The front cover of a laboratory machine is a 3 mm ABS skin that must come off for service. Behind each of its two side edges it needs a stiff upright that locates it against the side panel. That makes 1,200 a year, for left and right edges in equal number.

Measure from the joint plane between cover and panel, from the skin's inner face at that plane, and up from the floor plate.

- The skin leans inward by 3° going forward from the joint plane.
- A 4 mm peg, 16 mm long, points back into a hole in the panel's flange: 11 mm in from the skin, 77 mm up. It must project 6 mm.
- A 16 mm square tongue that takes the cover's screw is fixed to the rear face, centred 230 mm up. It reaches 14.9 mm in from the skin's inner face and laps 1.1 mm over the skin's rear edge.
- The upright stands on the floor plate; 241 mm is free above it.
- A user may push the cover with 50 N.

Since the skin is ABS, an ABS upright can be solvent-bonded to it along its whole height. The shape is constant from end to end, so it is sawn from bevelled strip and drilled, with no mould.

The section is 20 x 12 mm. The 12 mm side that meets the skin is bevelled by 12 x tan 3° = 0.63 mm, so it lies flat on the leaning skin while the rear face stays in the joint plane. The length of 238 mm puts the foot on the floor plate and the top flush with the tongue's upper face. It leaves 3 mm under the limit.

The peg sits 10 mm deep in a 4.1 mm hole and projects 6 mm. The hole runs right through and is 0.1 mm wider than the peg, so the peg is glued in with epoxy, against a gauge that sets the 6 mm. A second hole lies as far above the middle as the first lies below it, 42 mm. Turned end for end, the same piece therefore fits the opposite edge, and there is only one part to stock.

The part in build123d (millimetres):

```python
"""Fascia block: the upright behind a side edge of the front cover.

The origin lies in the joint plane, at the skin's inner face and at half the block's length,
119 mm above the floor plate. x runs forward, y outward to the skin and z up.
"""

import math
from build123d import *

def tan(angle):
    return math.tan(math.radians(angle))


REAR = Rot(0, -90, 0)
SIDES = (-1, 1)
HALF = 268
FLANGE_LINE = HALF - 14
FASCIA_T = 3
FASCIA_DRAFT = 3
BLOCK_T = 12
BLOCK_W = 20
BLOCK_L = 238
PEG_Z = 42
PEG_SEAT = 4.1
STANDING = (Align.CENTER, Align.CENTER, Align.MIN)
ORIGIN = (Location(),)


def boss(d, z0, z1, at=ORIGIN, mode=Mode.ADD):
    with Locations(*[p * Pos(0, 0, z0) for p in at]):
        Cylinder(d / 2, z1 - z0, align=STANDING, mode=mode)


def bore(d, z0, z1, at=ORIGIN):
    boss(d, z0, z1, at, Mode.SUBTRACT)


def outline(points):
    """A face through (x, y); a third number chamfers that corner, or rounds it if it is negative."""
    with BuildSketch() as sketch:
        Polygon(*[p[:2] for p in points], align=None)
        for x, y, size in [p for p in points if len(p) > 2]:
            corner = sketch.vertices().sort_by_distance((x, y, 0))[0]
            chamfer(corner, size) if size > 0 else fillet(corner, -size)
    return sketch.sketch


def prism(face, z0, z1, at=ORIGIN, mode=Mode.ADD):
    for place in at:
        extrude(place * Pos(0, 0, z0) * face, z1 - z0, dir=Plane(place).z_dir, mode=mode)


BLOCK_HOLES = [Pos(0, FLANGE_LINE - HALF + FASCIA_T, s * PEG_Z) * REAR for s in SIDES]
BLOCK_SECTION = [(0, -BLOCK_W), (BLOCK_T, -BLOCK_W), (BLOCK_T, -BLOCK_T * tan(FASCIA_DRAFT)), (0, 0)]

with BuildPart() as part:
    prism(outline(BLOCK_SECTION), -BLOCK_L / 2, BLOCK_L / 2)
    bore(PEG_SEAT, -BLOCK_T, 0, BLOCK_HOLES)

result = part.part
```
